The forearm carries a robot's tilting wrist at its front and the motor that tilts it. Distances run back from the wrist centre, or sideways from the middle.

- Rear: a steel disc, face at 574 mm, with a spigot of Ø70 × 3 mm and six M6 threads on Ø104.
- Wrist: 79 mm wide, its round body 54 mm in radius, tilting ±115° about the cross axis.
- Reducer on one side: shoulder at 50 mm, pilot Ø72, eight M4 screws on Ø81.
- Bearing on the other side: Ø85 × 10 mm, outer face at 54 mm.
- Motor: 60 mm square, 98 mm long, lying across at 180 mm. Its plate sits at 50 mm on four M5 screws, 36 mm apart in height and 84 mm in length, and slides to tension a belt to the reducer. A jack block at 113 mm, on two M4 screws 18 mm apart, pushes it.
- Covers: one on each side, seated at 62 mm, with seven M4 screws each.
- Zero gauges: a Ø4 pin through the bearing's side into the wrist, 48 mm behind the tilt axis, and a 6 mm key at the edge of the rear joint.
- Wires come in through the rear and must reach the motor and, on the bearing's side, the wrist.
- Peak loads at the rear: 260 N m bending, 127 N m torque.
- Low mass matters. 200 a year.

Wires inside, a wrist between two cheeks and low mass call for a hollow casting. I use A356, cast on its side in sand, with one core for the inside and one for the fork's gap.

The cheeks stand 41 mm from the middle, 1.5 mm clear of the wrist on each side. Both are trays with a rim for a cover: one takes the belt, reducer and motor plate, the other the bearing and the wiring. The two seats of the tilt axis are bored in one set-up, or the bearing would fight the reducer.

Behind the fork, the neck narrows to about 84 mm outside and 70 mm inside. Its section modulus there is 30,000 mm³, so 260 N m gives 9 MPa. Ribs run along it. It ends in a Ø122 flange, 14 mm thick, and pockets in the neck make room for the six screws and their key.

CAD program (build123d, mm):

```python
"""Forearm."""

import math
from bisect import bisect
from functools import cache
from itertools import accumulate
from typing import NamedTuple
from build123d import *

STOCK = 3  # on the machined faces of castings
DRAFT = 1.5
LEAD = 0.5  # lead-in chamfers
RING_PRESS = 0.015
COVER_WALL = 3
GASKET_FITTED = 0.8
ZERO_KEY, ZERO_PIN = 6, 4  # at an axis's zero a gauge key enters a notch in each of its two links; J5 takes a pin
J5_ZERO = 48
FORK_D, FORK_HALF, FORK_GAP, FORK_CROTCH, FORK_END, FORK_RIM = 112, 62, 41, 80, 272, 9
NECK_END, NECK_FLANGE, NECK_FLANGE_THICK = 574, 122, 14
FOREARM_WALL, NEAR_TRAY, FAR_TRAY = 6, 50, -54
J5_CENTRES = 179.9
PLATE_THICK = 6


class Wave(NamedTuple):
    """A strain wave unit with its crossed roller bearing; depths run back from the output face."""
    flange: float
    front: float
    back: float
    circle: float
    count: int
    nose: float
    nose_at: float
    tail: float
    length: float
    output: float
    out_circle: float
    out_screw: float
    out_count: int
    generator: float


WAVE_20 = Wave(90, 16, 23, 81, 8, 72, 7, 62, 29, 54, 32, 5, 6, 20)
BEARING_6813 = (65, 85, 10)


def up(x=0, y=0, z=0):
    return Plane((x, y, z), (1, 0, 0), (0, 0, 1))


def down(x=0, y=0, z=0):
    return Plane((x, y, z), (-1, 0, 0), (0, 0, -1))


def near(x=0, y=0, z=0):
    return Plane((x, y, z), (0, 1, 0), (1, 0, 0))


def far(x=0, y=0, z=0):
    return Plane((x, y, z), (0, -1, 0), (-1, 0, 0))


def fore(x=0, y=0, z=0):
    return Plane((x, y, z), (1, 0, 0), (0, -1, 0))


def aft(x=0, y=0, z=0):
    return Plane((x, y, z), (-1, 0, 0), (0, 1, 0))


def spun(plane, angle):
    return Plane(plane.location * Rot(0, 0, angle))


def polar(radius, angle):
    return radius * math.cos(math.radians(angle)), radius * math.sin(math.radians(angle))


def ring(circle, count, start=0):
    return [polar(circle / 2, start + 360 * k / count) for k in range(count)]


def grid(wide, high):
    return [(-wide / 2, -high / 2), (wide / 2, -high / 2), (wide / 2, high / 2), (-wide / 2, high / 2)]


def pair(apart):
    return [(-apart / 2, 0), (apart / 2, 0)]


CUT, KEEP = Mode.SUBTRACT, Mode.INTERSECT


def turned(profile, plane=Plane.XY, mode=Mode.ADD):
    """Revolves (diameter, height) or (diameter, height, fillet) corners about the plane's normal."""
    shape = outline([(d / 2, *rest) for d, *rest in profile])
    revolve(Plane(plane.origin, plane.x_dir, -plane.y_dir) * shape, Axis(plane.origin, plane.z_dir), mode=mode)


def rod(d, start, end, plane=Plane.XY, mode=Mode.ADD):
    with Locations(plane.offset((start + end) / 2)):
        Cylinder(d / 2, abs(end - start), mode=mode)


def prism(shape, start, end, plane=Plane.XY, mode=Mode.ADD):
    extrude(plane.offset(start) * shape, end - start, dir=plane.z_dir, mode=mode)


def tapered(levels, plane=Plane.XY, mode=Mode.ADD, ruled=True):
    """Lofts through (height, outline) levels."""
    add(Solid.make_loft([(plane.offset(h) * shape).outer_wire() for h, shape in levels], ruled), mode=mode)


def block(xs, ys, zs, radius=0, mode=Mode.ADD):
    prism(window(*xs, *ys, radius), *zs, mode=mode)


def outline(corners):
    """A polygon through (u, v) or (u, v, fillet) corners."""
    with BuildSketch() as sketch:
        Polygon(*[c[:2] for c in corners], align=None)
        for u, v, radius in (c for c in corners if len(c) == 3 and c[2]):
            fillet(sketch.vertices().sort_by_distance((u, v, 0))[0], radius)
    return sketch.face()


def window(u0, u1, v0, v1, radius=0):
    return outline([(u0, v0, radius), (u1, v0, radius), (u1, v1, radius), (u0, v1, radius)])


def tile(wide, high, radius=0):
    return window(-wide / 2, wide / 2, -high / 2, high / 2, radius)


def drop(d, at, tail):
    """Two circles and their tangents: one of d at the origin, one of tail at at."""
    way = math.degrees(math.atan2(at[1], at[0]))
    side = math.degrees(math.acos((d - tail) / 2 / math.hypot(*at)))
    big = [polar(d / 2, way + a) for a in (side, 180, -side)]
    small = [Vector(at) + polar(tail / 2, way + a) for a in (-side, 0, side)]
    with BuildSketch() as sketch:
        with BuildLine():
            ThreePointArc(*big)
            Line(big[2], small[0])
            ThreePointArc(*small)
            Line(small[2], big[0])
        make_face()
    return sketch.face()


def section(x, y0, y1, z0, z1, above, below):
    """A link's outline across X, widest on the parting plane z = 0. above, below: 2 an ellipse, 6 nearly square."""
    y, half, edges = (y0 + y1) / 2, (y1 - y0) / 2, []
    for high, power in ((z1, above), (z0, below)):
        lean = math.tan(math.radians(DRAFT)) * abs(high)
        turns = [k * math.pi / 400 for k in range(401)]
        rise = [math.sin(t) ** (2 / power) if 0 < k < 400 else 0 for k, t in enumerate(turns)]
        fine = [Vector(x, y + (half - lean * r) * math.copysign(abs(math.cos(t)) ** (2 / power), math.cos(t)), high * r) for t, r in zip(turns, rise)]
        run = [0, *accumulate((b - a).length for a, b in zip(fine, fine[1:]))]
        spots = [(bisect(run, s := run[-1] * k / 12) - 1, s) for k in range(1, 12)]
        points = [fine[0], *(fine[i] + (fine[i + 1] - fine[i]) * ((s - run[i]) / (run[i + 1] - run[i])) for i, s in spots), fine[-1]]
        ways = [Vector(0, -lean, way * high).normalized() * (run[-1] / 12) for way in (1, -1)]
        edges.append(Edge.make_spline(points, ways, parameters=list(range(13)), scale=False))
    return Wire(edges)


def even(rows, count=16):
    """Rows at even steps, on curves that pass through the given ones and never overshoot them."""
    steps = [math.hypot(b[0] - a[0], max(abs(v - u) for u, v in zip(a[1:5], b[1:5]))) for a, b in zip(rows, rows[1:])]
    rates = [[(v - u) / h for u, v in zip(a, b)] for a, b, h in zip(rows, rows[1:], steps)]
    slopes = [rates[0], *([2 * p * q / (p + q) if p * q > 0 else 0 for p, q in zip(a, b)] for a, b in zip(rates, rates[1:])), rates[-1]]
    for i in range(count):
        s, k = i * sum(steps) / (count - 1), 0
        while k < len(steps) - 1 and s > steps[k]:
            s, k = s - steps[k], k + 1
        t, h = s / steps[k], steps[k]
        yield [(1 + 2 * t) * (1 - t) ** 2 * a + t * (1 - t) ** 2 * h * p + t * t * (3 - 2 * t) * b + t * t * (t - 1) * h * q
               for a, b, p, q in zip(rows[k], rows[k + 1], slopes[k], slopes[k + 1])]


def sculpted(rows, plane, mode=Mode.ADD):
    """Lofts a smooth body along the plane's X through rows (x, y0, y1, z0, z1, fullness above, below)."""
    add(Solid.make_loft([plane * section(*row) for row in even(rows)]), mode=mode)


def trim(plane, stock=STOCK, reach=400):
    """Cuts a casting off beyond a face that lies along the pull, with a ridge on the parting for draft."""
    fall = reach * math.tan(math.radians(1))
    roof = outline([(-reach, stock + 1.5 - fall), (0, stock + 1.5), (reach, stock + 1.5 - fall), (reach, reach), (-reach, reach)])
    prism(roof, -reach, reach, Plane(plane.origin, plane.x_dir, -plane.y_dir), CUT)


def drafted(shape, ends, plane, mode=Mode.ADD):
    """A boss or rib that narrows from the parting plane to each end; shape(inset) gives its outline."""
    tapered([(h, shape(abs(h) * math.tan(math.radians(DRAFT)))) for h in sorted({0, *ends})], plane, mode)


def slot(start, end, wide):
    return Pos(*start) * drop(wide, (end[0] - start[0], end[1] - start[1]), wide)


BACKWARD = near()  # rows: distance back, low, high, far side, near side
PITCH = {3: 0.5, 4: 0.7, 5: 0.8, 6: 1, 8: 1.25, 10: 1.5, 12: 1.75, 16: 2}
CLEARANCE = {3: 3.4, 4: 4.5, 5: 5.5, 6: 6.6, 8: 9, 10: 11, 12: 13}
HEAD = {3: 5.5, 4: 7, 5: 8.5, 6: 10, 8: 13, 10: 16}  # ISO 4762
WASHER = {5: (10, 5.3, 1), 8: (16, 8.4, 1.6), 10: (20, 10.5, 2)}  # ISO 7089
DRILL_POINT = 140


class Facing(NamedTuple):
    """All that stands over the plane within the outline comes off; hollow is air already."""
    name: str
    plane: Plane
    shape: Face
    hollow: Face = None
    high: float = 2 * STOCK

    def cut(self):
        prism(self.shape, 0, self.high, self.plane, CUT)


class Pocket(NamedTuple):
    name: str
    plane: Plane
    shape: Face
    depth: float

    def cut(self):
        prism(self.shape, -self.depth, 0, self.plane, CUT)


class Bore(NamedTuple):
    """A round seat below the plane. In a casting it is cored to within the stock, and open inside the diameter cored."""
    name: str
    plane: Plane
    d: float
    depth: float
    cored: float = None
    lead: float = 0

    def cut(self):
        mouth = [(self.d, -self.lead), (self.d + 2 * self.lead, 0)] if self.lead else [(self.d, 0)]
        turned([(0, -self.depth), (self.d, -self.depth), *mouth, (0, 0)], self.plane, CUT)


class Holes(NamedTuple):
    """Drilled holes below the plane; with a thread, d is its major diameter."""
    name: str
    plane: Plane
    spots: list
    d: float
    depth: float
    thread: float = 0
    blind: bool = False
    sink: tuple = None  # a counterbore's diameter and depth
    reamed: bool = False
    fine: float = 0
    point: float = DRILL_POINT

    @property
    def pitch(self):
        return self.fine or PITCH[self.d]

    @property
    def core(self):
        return round(self.d - self.pitch + 0.01, 1) if self.thread else self.d

    def cut(self):
        steps = [self.sink] * bool(self.sink) + [(self.d, self.thread)] * (0 < self.thread < self.depth)
        steps.append((self.core if self.thread < self.depth else self.d, self.depth))
        profile = [(0, 0)]
        for d, depth in steps:
            profile += [(d, profile[-1][1]), (d, -depth)]
        profile.append((0, -self.depth - self.blind * self.core / 2 / math.tan(math.radians(self.point / 2))))
        with BuildPart() as hole:
            turned(profile)
        add([self.plane.location * Pos(*spot) * hole.part for spot in self.spots], mode=CUT)


class Screws(NamedTuple):
    """Screws of one joint face. The plane is that face and looks toward the heads, which bear at grip, or on washers that lie there."""
    name: str
    link: str
    plane: Plane
    spots: list
    size: float
    length: float
    grip: float
    kind: str = "Screw"
    washers: bool = False

    @property
    def piece(self):
        return f"{self.kind} M{self.size}x{self.length}"

    @property
    def seat(self):
        return self.grip + (WASHER[self.size][2] if self.washers else 0)

    @property
    def thread(self):
        return math.ceil(self.length - self.seat + 2 * PITCH[self.size])

    def tapped(self, through=0):
        if through:
            return Holes(self.name, self.plane, self.spots, self.size, through, through)
        return Holes(self.name, self.plane, self.spots, self.size, self.thread + 2 * PITCH[self.size], self.thread, True)

    def clear(self, thick=0):
        sink = (math.ceil(HEAD[self.size] + 0.5), thick - self.grip) if thick > self.grip else None
        return Holes(self.name, self.plane.offset(thick or self.grip), self.spots, CLEARANCE[self.size], thick or self.grip, sink=sink)


def machine(features):
    for feature in features:
        feature.cut()


def disc(d, u=0, v=0):
    return Pos(u, v) * Face(Wire.make_circle(d / 2))


def zero_notch(plane, angle, inner, outer, depth=4):
    return Pocket("zero notch", spun(plane, angle), slot((inner + ZERO_KEY / 2, 0), (outer + ZERO_KEY / 2, 0), ZERO_KEY), depth)


MIDDLE = [(0, 0)]


def wave_screws(name, link, plane, unit, length, spacer=0):
    return Screws(name, link, plane, ring(unit.circle, unit.count, 90), 4, length, unit.back - unit.front + spacer)


def cover_screws(name, link, plane, spots):
    return Screws(name, link, plane, spots, 4, 10, COVER_WALL + GASKET_FITTED)


J4_DISC = fore(y=NECK_END)
J4_SPIGOT = 70
NECK_SCREWS = Screws("forearm flange", "forearm", J4_DISC, ring(104, 6, 30), 6, 25, NECK_FLANGE_THICK)
J5_PLATE = J5_MOTOR = spun(near(NEAR_TRAY, J5_CENTRES), 90)
J5_PLATE_LONG = 106
J5_CAP_FLANGE = 4
J5_CASE_SCREWS = wave_screws("J5 case", "forearm", near(NEAR_TRAY), WAVE_20, 20, J5_CAP_FLANGE)
J5_PLATE_SCREWS = Screws("J5 motor plate", "forearm", J5_PLATE, grid(36, 84), 5, 16, PLATE_THICK, washers=True)
JACK = spun(near(NEAR_TRAY, J5_CENTRES - J5_PLATE_LONG / 2 - 14), 90)
JACK_SCREWS = Screws("jack block", "forearm", JACK, pair(18), 4, 16, 10)
FORK_SPOTS = [(-51.5, 0), *[(u, side * v) for u, v in ((35, 51.5), (145, 50), (236, 37)) for side in (-1, 1)]]
NEAR_COVER, FAR_COVER = near(FORK_HALF), spun(far(-FORK_HALF), 180)
NEAR_COVER_SCREWS = cover_screws("wrist cover", "forearm", NEAR_COVER, FORK_SPOTS)
FAR_COVER_SCREWS = cover_screws("wrist cover", "forearm", FAR_COVER, FORK_SPOTS)
NECK_ROWS = [(130, -53, 53, -57, 57, 4, 4), (220, -48, 48, -55, 55, 3.4, 3.4), (290, -43, 43, -46, 46, 2.6, 2.6), (360, -42, 42, -42, 42, 2.1, 2.1),
             (470, -45, 45, -45, 45, 2, 2), (515, -49, 49, -49, 49, 2, 2), (545, -57, 57, -57, 57, 2, 2), (562, -60, 60, -60, 60, 2, 2)]
NECK_ROOM_ROWS = [(200, -42, 42, -39, 39, 3.4, 3.4), (290, -37, 37, -39, 39, 2.6, 2.6), (360, -35, 35, -35, 35, 2.1, 2.1), (470, -37, 37, -37, 37, 2, 2), (552, -38, 38, -38, 38, 2, 2)]
NECK_RIBS, NECK_RIB_D, NECK_RIB_ENDS = (17, 163, 197, 343), 16, ((268, 37), (540, 41))  # degrees round the neck; each end's distance back and radius
TIE_BRIDGE = 16  # over the middle of the forearm
PRINT = 40  # how far a core's print stands out


def cored(steps, plane, mode=Mode.ADD):
    """The core for stepped bores, (diameter, depth) below the plane, with a print above it."""
    d = steps[0][0] - 2 * STOCK
    profile = [(0, PRINT + d / 30), (d - 3, PRINT), (d, STOCK - 1)]
    for d, depth in steps:
        profile += [(d - 2 * STOCK, profile[-1][1]), (d - 2 * STOCK, STOCK - depth)]
    turned([*dict.fromkeys(profile), (0, profile[-1][1])], plane, mode)


def fork_outline(inset):
    r, tail = FORK_D / 2 - inset, FORK_END - inset
    with BuildSketch() as sketch:
        with BuildLine():
            ThreePointArc((0, r), (-r, 0), (0, -r))
            Bezier((0, -r), (120, -r), (170, -r), (212, 8 - r))
            Bezier((212, 8 - r), (254 - inset / 2, 16 - r - inset / 10.5), (tail, inset / 2 - 24), (tail, 0))
            Bezier((tail, 0), (tail, 24 - inset / 2), (254 - inset / 2, r - 16 + inset / 10.5), (212, r - 8))
            Bezier((212, r - 8), (170, r), (120, r), (0, r))
        make_face()
    return sketch.face()


@cache
def forearm_skin():
    with BuildPart() as part:
        drafted(lambda inset: fork_outline(inset - 2), (-FORK_HALF - STOCK, FORK_HALF + STOCK), near())
        sculpted(NECK_ROWS, BACKWARD)
        turned([(0, 550), (NECK_FLANGE - 12, 550), (NECK_FLANGE, 556, 3), (NECK_FLANGE, NECK_END + 10), (0, NECK_END + 10)], aft())
        trim(aft(y=NECK_END))
        for angle in (30, 150, 210, 330):  # flutes that lead to the flange screws
            start = spun(fore(y=296), angle).from_local_coords((54, 0, 0))
            end = spun(fore(y=520), angle).from_local_coords((56, 0, 0))
            long = (end - start).length
            turned([(0, 0), (26, 40, 60), (26, long, 12), (0, long)], Plane(start, z_dir=end - start), CUT)
        for angle in NECK_RIBS:
            start, end = (spun(fore(y=y), angle).from_local_coords((out, 0, 0)) for y, out in NECK_RIB_ENDS)
            rod(NECK_RIB_D, 0, (end - start).length, Plane(start, z_dir=end - start))
    return part.part


def fork_gap(inset):
    return window(inset - FORK_D / 2 - PRINT, FORK_CROTCH + 1 - inset, inset - FORK_D / 2 - 25, FORK_D / 2 + 25 - inset, 4)


@cache
def forearm_core():
    with BuildPart() as part:
        prism(fork_outline(FOREARM_WALL), -FORK_GAP, FORK_GAP, near())
        block((-50, 50), (FORK_CROTCH + FOREARM_WALL + 2, 250), (-60, 60), mode=KEEP)
        sculpted(NECK_ROOM_ROWS, BACKWARD)
        cored([(J4_SPIGOT, 30)], aft(y=NECK_END))
        for plane, floor, rim in ((near(), NEAR_TRAY + STOCK, FORK_RIM + STOCK), (spun(far(), 180), -FAR_TRAY, FORK_RIM + 1)):
            tapered([(floor, fork_outline(rim)), (FORK_HALF, fork_outline(rim)), (FORK_HALF + PRINT / 2, fork_outline(rim + 1))], plane)
        prism(tile(66, 70, 6), -15, 8, J5_PLATE)
        prism(window(110, 248, -27, 27, 16), FAR_TRAY - 2, -30, near())
        block((FAR_TRAY, FAR_TRAY + 5), (100, 256), (TIE_BRIDGE - 3.5, TIE_BRIDGE + 3.5), mode=CUT)  # a bridge for the cable ties
    return part.part


@cache
def fork_core():
    with BuildPart() as part:
        drafted(fork_gap, (STOCK - FORK_GAP, FORK_GAP - STOCK), near())
    return part.part


def scallop(plane, across, floor):
    """The pocket for a flange screw's head; the plane's X runs along the forearm."""
    return Pocket("screw pocket", plane.offset(NECK_FLANGE / 2 + 1), window(470, NECK_END - NECK_FLANGE_THICK, across - 8, across + 8, 3), NECK_FLANGE / 2 + 1 - floor)


CHEEK_CAST = NEAR_TRAY - FORK_GAP + STOCK
FOREARM_CUTS = [
    Facing("near cheek", NEAR_COVER, fork_outline(-4), fork_outline(14)),
    Pocket("belt tray", NEAR_COVER, fork_outline(FORK_RIM), FORK_HALF - NEAR_TRAY),
    Bore("J5 pilot", near(NEAR_TRAY), WAVE_20.nose, CHEEK_CAST + 1, None, LEAD),
    J5_CASE_SCREWS.tapped(CHEEK_CAST),
    J5_PLATE_SCREWS.tapped(NEAR_TRAY - FORK_GAP),
    JACK_SCREWS.tapped(NEAR_TRAY - FORK_GAP),
    NEAR_COVER_SCREWS.tapped(),
    Facing("far cheek", FAR_COVER, fork_outline(-4), fork_outline(14)),
    Bore("trunnion way", far(FAR_TRAY), BEARING_6813[1] - 6, STOCK + 1 - FAR_TRAY - FORK_GAP),
    Bore("bearing seat", far(FAR_TRAY), BEARING_6813[1] - RING_PRESS, BEARING_6813[2], BEARING_6813[1] - 6, LEAD),
    FAR_COVER_SCREWS.tapped(),
    Holes("zero pin", far(FAR_TRAY, J5_ZERO), MIDDLE, ZERO_PIN, STOCK - FAR_TRAY - FORK_GAP, reamed=True),
    *[Pocket("inner cheek", plane.offset(FORK_D / 2 + 3), Pos(side * (FORK_GAP - 11), 0) * tile(22, FORK_D + 28, 10.3), FORK_D / 2 + 3.5) for plane in (up(), down()) for side in (-1, 1)],
    *[scallop(plane, across, 39) for plane in (near(), spun(far(), 180)) for across in (-26, 26)],
    *[scallop(spun(plane, 90), 0, 46) for plane in (up(), down())],
    Facing("flange", aft(y=NECK_END), disc(NECK_FLANGE + 6), disc(60)),
    Bore("flange pilot", aft(y=NECK_END), J4_SPIGOT, 5, 64, LEAD),
    Holes("flange screws", aft(y=NECK_END), NECK_SCREWS.spots, CLEARANCE[6], NECK_FLANGE_THICK),
    zero_notch(aft(y=NECK_END), 0, NECK_FLANGE / 2 - 4, NECK_FLANGE / 2),
]
skin = forearm_skin()
cores = [forearm_core(), fork_core()]
cuts = FOREARM_CUTS

with BuildPart() as part:
    add(skin)
    for core in cores:
        add(core, mode=CUT)
    machine(cuts)

result = part.part
```
